- Carries one end of the rotor in a valve for liquid foundation, and backs the O-ring there.
- Datum: the cap's inner face, which closes the valve's bore; z inward along the rotor.
- Bore: 40 H7. Valve, rotor and cap are stainless steel.
- Rotor: journal 35.95 mm across, its end face at z 2.1; from z 14 inward a land 39.82 across, which must never touch the bore. At one end of the valve, a 24 mm stub passes out through the cap.
- O-ring: 35.5 × 2.5, on the journal, against the land.
- Motion: a quarter turn in 0.3 s, forth and back in each cycle.
- Load: 6 bar in work, 44 bar peak. On two 14 mm ports the peak gives 1355 N across the rotor, half of it at each end.
- Comes out by hand for washing at each shade change. Only sanitary grease is allowed.
- 160 a year.

Stainless running on stainless would gall with so little grease, so the rotor turns in plastic. PEEK takes up hardly any water, and its fits survive washing. Bore and outside are turned in one chucking, which keeps the 2 mm wall even.

- **Outside 39.99, inside 36:** radial play is 0.005 in the valve and 0.025 on the journal. The land has 0.09 mm to the bore, so 0.06 remains.
- **Floor 2 mm thick:** it keeps the rotor's end off the metal cap and leaves it 0.1 mm of float.
- **Length 10.6 mm:** this leaves the O-ring a 3.4 mm space, about 70 % filled, so it can swell.
- **Straight wall down to the cap:** at 44 bar the O-ring pushes on the bush's end with 4.4 N/mm², and the cap takes it directly.
- **24.5 mm hole in the floor:** the stub passes freely. At the closed end the hole does no harm, so one bush serves both.

A 0.3 mm chamfer leads it into the bore.

The part in build123d (millimetres):

```python
"""Rotor bush. Carries the rotor clear of its bore and backs its O-ring; the face on z = 0 bears on the cap."""

from build123d import *

VALVE_W = 136
ROTOR_D, STUB_D = 40, 24
ROTOR_LAND, JOURNAL_D, GLAND_W, THRUST_T = 108, 36, 3.4, 2  # seals and bushes lie outside the ports
BUSH_PLAY = 0.01
STUB_HOLE = STUB_D + 0.5
ROTOR_BUSH_L = (VALVE_W - ROTOR_LAND) / 2 - GLAND_W


def outline(corners, plane=Plane.XY):
    """A sketch through corners (u, v) or (u, v, radius)."""
    with BuildSketch() as sketch:
        Polygon(*[c[:2] for c in corners], align=None)
        for u, v, radius in (c for c in corners if len(c) > 2 and c[2]):
            fillet(sketch.vertices().sort_by_distance((u, v, 0))[0], radius)
    return plane * sketch.sketch


def turned(profile, mode=Mode.ADD):
    """A solid of revolution about z through corners (r, z) or (r, z, radius)."""
    revolve(outline(profile, Plane.XZ), Axis.Z, mode=mode)


r, bore = (ROTOR_D - BUSH_PLAY) / 2, JOURNAL_D / 2
with BuildPart() as part:
    turned([(STUB_HOLE / 2, 0), (r, 0), (r, ROTOR_BUSH_L - 0.3), (r - 0.3, ROTOR_BUSH_L), (bore, ROTOR_BUSH_L), (bore, THRUST_T), (STUB_HOLE / 2, THRUST_T)])

result = part.part
```
